A small quadcopter stands on four legs, each a pair of these plates clamped on both faces of a 2 mm upright rib; with eight in a craft, 1,600 are needed a year. Taking the floor as zero height and measuring outward from the craft's centre, the rib offers M3 bolts at 91.5 and 141 mm, both 61.7 mm up, and an arm lies across the top at 68 mm. The motor at 117 mm is held by M3 × 5 screws driven from under the arm, their heads 1.65 mm high and close beside the rib; they must come out with the leg in place, and in a hard landing the foot under the motor takes 87 N, half of it on each plate. The rib does not reach down to the foot; there a 2 mm nylon spacer round the bolt fills the gap between the plates.

Half of 87 N over the 10 mm of width left beside the foot's hole is about 2 MPa, so strength in a straight landing hardly matters and weight does. I rout the plate from 2 mm phenolic laminate.

It spreads at the top to reach both rib bolts and narrows to a 13 mm foot centred at 110 mm, between the bolts, so that both share the load. A third M3 hole, 4.5 mm above the floor, ties the pair together at the foot.

The top edge stops 0.2 mm below the arm. A notch 20 mm wide and 7 mm deep sits under the motor: a screw with its head is 6.65 mm long, and the notch leaves 7.2 mm below the arm, so it can be withdrawn with the leg on. Four hexagonal windows of 8 mm take out about 0.6 g a plate. All corners are rounded, and the outline has no left or right hand.

CAD program (CadQuery, mm):

```python
"""Leg plate. Two of these, one on each side of the rib, make a leg. It is drawn lying flat: x points outward along the arm, y is the height. The origin is on the floor under the motor."""

import math

import cadquery as cq

SHEET = 2                       # the plate's thickness
PLAY = 0.2                      # between the plate's top edge and the arm
M3_HOLE = 3.2
MOTOR_R = 117
LEG_BOLTS_R = (91.5, 141)
ARM_Z = 68                                  # underside of the arms
LEG_BOLT_Z = ARM_Z - 6.3
LEG_TOP, LEG_NOTCH = ARM_Z - PLAY, (20, 7)      # the motor's screws come out through the notch
LEG = ((87, LEG_TOP, 2), (103.5, 0, 3), (116.5, 0, 3), (114, 24, 2), (128, 51, 2), (145, 56.5, 3), (153, LEG_TOP, 2))
LEG_HEXES, LEG_HEX_AF, FOOT_BOLT = ((102.3, 43.5), (103.3, 32), (113.3, 38), (112.3, 49.5)), 8, (110, 4.5)
LEG_BOLTS = [(r, LEG_BOLT_Z) for r in LEG_BOLTS_R] + [FOOT_BOLT]


def round_off(plate, corners):
    """Rounds the plate's corners, each given as (x, y, radius)."""
    for x, y, r in corners:
        plate = plate.edges("|Z").edges(cq.selectors.NearestToPointSelector((x, y, SHEET / 2))).fillet(r)
    return plate


def hexagon(across_flats, rotation):
    """The corners of a hexagon around the origin, the first one at the angle rotation."""
    radius = across_flats / 2 / math.cos(math.radians(30))
    angles = [math.radians(rotation + 60 * i) for i in range(6)]
    return [(radius * math.cos(a), radius * math.sin(a)) for a in angles]


notch = (
    cq.Workplane("XY")
    .center(0, LEG_TOP)
    .rect(LEG_NOTCH[0], 2 * LEG_NOTCH[1])
    .extrude(SHEET)
    .edges("|Z")
    .fillet(2)
)
leg = cq.Workplane("XY").polyline([(r - MOTOR_R, z) for r, z, _ in LEG]).close().extrude(SHEET).cut(notch)
leg = round_off(leg, [(r - MOTOR_R, z, radius) for r, z, radius in LEG] + [(s * LEG_NOTCH[0] / 2, LEG_TOP, 1) for s in (1, -1)])

window = cq.Workplane("XY").polyline(hexagon(LEG_HEX_AF, 5)).close().extrude(SHEET).edges("|Z").fillet(1)
for r, z in LEG_HEXES:
    leg = leg.cut(window.translate((r - MOTOR_R, z, 0)))

leg = (
    leg.faces(">Z")
    .workplane(origin=(0, 0, SHEET))
    .pushPoints([(r - MOTOR_R, z) for r, z in LEG_BOLTS])
    .hole(M3_HOLE)
)

result = leg
```
